One push has to switch four breaker poles, so we want a bar that joins their four handles. It goes on last, from the front, without tools.

Datum: the handles' common axle, with x outward along the stalks and z along the axle from the middle of the breaker.

- Stalks centred at z = ±9 and ±27, each 10.4 mm wide along z.
- Each has a neck 3.0 mm thick from x = 8 to 9.4, then a head 3.7 mm thick that narrows to 3.6 mm at x = 11.6 and is chamfered from there to its end at x = 12.
- Round case cheeks of 7.8 mm radius stand between the stalks.
- The case front lies 3.5 mm in front of the axle. The stalks swing from 35° on one side of square to 45° on the other.

The user pushes with up to 50 N, perhaps at one end only. The bar must not slide along z or pass the breaker's sides at z = ±36. Indoors, -5 to +40 °C. 500,000 a year.

A channel open towards the axle lets the bar drop over all four stalks at once. It is 3.9 mm wide at the mouth and 3.64 mm at the floor, so the 3.7 mm heads fit closely and the handles move together.

Only the outer stalks are snapped. A catch 4.8 mm wide reaches about 0.33 mm under one side of each head, and the wall is just 0.75 mm thick at the mouth, so it gives as the bar goes on. Above each catch a window opens to the front. Mould steel reaches the holding face through it, and the tool opens straight without slides.

Two 1 mm ribs stand 0.2 mm inside the middle stalks and stop the bar sliding. The mouth starts 8.2 mm from the axle, which clears the cheeks by 0.4 mm, and at 45° its corner clears the case front by 0.4 mm too.

The bar is 67 mm long, injection moulded in PA6.

CAD program (CadQuery, mm):

```python
"""Handle bar."""

import cadquery as cq

PITCH = 18
ROOT_R = 0.35
HALF = PITCH / 2
DRUM_Z = 5.2
PLAY = 0.2
STALK_HEAD = 9.4
STALK = [(5.6, 2), (7.2, 2), (8, 1.5), (STALK_HEAD, 1.5), (STALK_HEAD, 1.85), (11.6, 1.8), (12, 1.4)]
BAR = [(8.2, 2.7), (9.9, 3), (9.9, 3.25), (11.4, 3.3), (15.1, 1.6)]
CHANNEL = [(BAR[0][0], 1.95), (STALK[-1][0], 1.82)]
BAR_L, CATCH_AT, CATCH_W, BAR_RIB = 67, 23.8, 4.8, 1
BAR_RIB_AT = HALF - DRUM_Z - PLAY - BAR_RIB / 2


def both_sides(half):
    """An outline from its upper half."""
    return [(x, -y) for x, y in half] + half[::-1]


def prism(outline, length):
    """An outline extruded along the bar, centred on its middle."""
    return cq.Workplane("XY").polyline(outline).close().extrude(length / 2, both=True)


def pair(outline, length, at):
    """Two equal prisms, at -at and at along the bar."""
    body = prism(outline, length)
    return body.translate((0, 0, -at)).union(body.translate((0, 0, at)))


def bar_channel():
    channel = prism(both_sides(CHANNEL), BAR_L).edges("|Z").edges(">X").fillet(ROOT_R)
    # ribs between the middle stalks keep the bar from sliding
    ribs = both_sides([(STALK_HEAD, BAR[0][1]), (BAR[-1][0], BAR[0][1])])
    return channel.cut(pair(ribs, BAR_RIB, BAR_RIB_AT))


def catch_windows():
    outline = [(STALK_HEAD, -1.9), (11.4, -2), (11.4, -4), (16, -4), (16, -0.8), (STALK_HEAD, -1)]
    return pair(outline, CATCH_W, CATCH_AT)


# catches under the heads of the outer stalks
catches = pair(
    [(BAR[0][0], -2.2), (STALK_HEAD, -2.2), (STALK_HEAD, -1.52), (9.1, -1.52), (BAR[0][0], -1.95)],
    CATCH_W,
    CATCH_AT,
)

bar = (
    prism(both_sides(BAR), BAR_L)
    .edges("|Z")
    .edges(">X")
    .fillet(0.8)
    .cut(bar_channel())
    .union(catches)
    .cut(catch_windows())
)

result = bar
```
